Please draw the pivot pin for the wide forks on the arm: five a machine, 300 a year.

Datum is the outer face of one fork plate. The fork is 124 over its outer faces. On each side the pin sits in a 30 mm hole 26.5 long, which leaves 71 between them. In that gap a bronze bush, 69 long, turns on the pin. It has a grease groove at mid-length.

The worst load is 55 kN through the bush, with breaker shocks. Outside the far plate come a washer, 21 × 37 × 3, and an M20 × 1.5 lock nut 20 high. The nut must not squeeze the fork. A block welded beside the pin's head, on a flat 16 from the axis, keeps it from turning. An M10 × 1 grease nipple must be reachable from the nut's side.

Bending decides the steel. With the load spread along the bush and the supports taken at mid-hole, the moment is 27.5 kN × 31.5 mm = 866 N m. At mid-length, with the grease holes taken out in line with the load, that is about 424 MPa. Structural steel would yield, so the pin is 42CrMo4. Its shank is induction-hardened against wear and ground to 29.94 mm.

The shank is 124 mm long and ends in a shoulder. Washer and nut tighten against that shoulder, so the fork stays free. The M20 × 1.5 end is 26 mm long, enough for both.

The head is 38 mm across and 6 mm high, with two flats 32 mm apart. One of them rests beside the block.

Grease enters by the nipple in the threaded end, runs down a 9 mm hole and leaves through a 4 mm cross hole at mid-length, under the bush's groove.

The part in CadQuery (millimetres):

```python
"""Wide pin."""

import cadquery as cq

LEAD_IN = 1
RUN_PLAY = 0.06
MAIN_PIN = 35
SMALL_PIN, SMALL_THREAD, SMALL_HEAD = 30, (20, 1.5), (38, 6, 32)
PIN_CENTRE = (4, 2.5)  # the hole in the head by which a pin is ground between centres
GREASE_WAY, GREASE_CROSS, NIPPLE_THREAD, NIPPLE_DEPTH = 9, 4, 10, 10  # grease nipple DIN 71412 M10 x 1
WIDE_Y = 50
FORK_PLATE = 12
WIDE_GRIP = 2 * (WIDE_Y + FORK_PLATE)


def pin_end(grip, diameter):
    return grip + (37 if diameter == MAIN_PIN else 26)


def two_flats(across, start, length):
    """Cuts them on both sides of the z axis."""
    return (
        cq.Workplane("XY", origin=(0, 0, start))
        .pushPoints([(-across, 0), (across, 0)])
        .box(across, 2 * across, length, centered=(True, True, False))
    )


diameter = SMALL_PIN
grip = WIDE_GRIP
thread = SMALL_THREAD
head = SMALL_HEAD

shank, end, floor, centre = diameter - RUN_PLAY, pin_end(grip, diameter), grip / 2 - GREASE_CROSS, PIN_CENTRE[1] - head[1]

part = (
    cq.Workplane("XZ")
    .polyline([
        (0, centre + 0.18 * PIN_CENTRE[0]),
        (PIN_CENTRE[0] / 2, centre),
        (PIN_CENTRE[0] / 2, -head[1]),
        (head[0] / 2 - LEAD_IN, -head[1]),
        (head[0] / 2, -head[1] + LEAD_IN),
        (head[0] / 2, 0),
        (shank / 2, 0),
        (shank / 2, grip - 0.5),
        (shank / 2 - 0.5, grip),
        (thread[0] / 2, grip),
        (thread[0] / 2, end - 1.5),
        (thread[0] / 2 - 1.5, end),
        (NIPPLE_THREAD / 2, end),
        (NIPPLE_THREAD / 2, end - NIPPLE_DEPTH),
        (GREASE_WAY / 2, end - NIPPLE_DEPTH),
        (GREASE_WAY / 2, floor),
        (0, floor - 0.18 * GREASE_WAY),
    ])
    .close()
    .revolve(360, (0, 0, 0), (0, 1, 0))
)
part = part.cut(two_flats(head[2], -head[1], head[1]))

grease_cross = (
    cq.Workplane("YZ", origin=(0, 0, grip / 2))
    .circle(GREASE_CROSS / 2)
    .extrude(diameter, both=True)
)

result = part.cut(grease_cross)
```
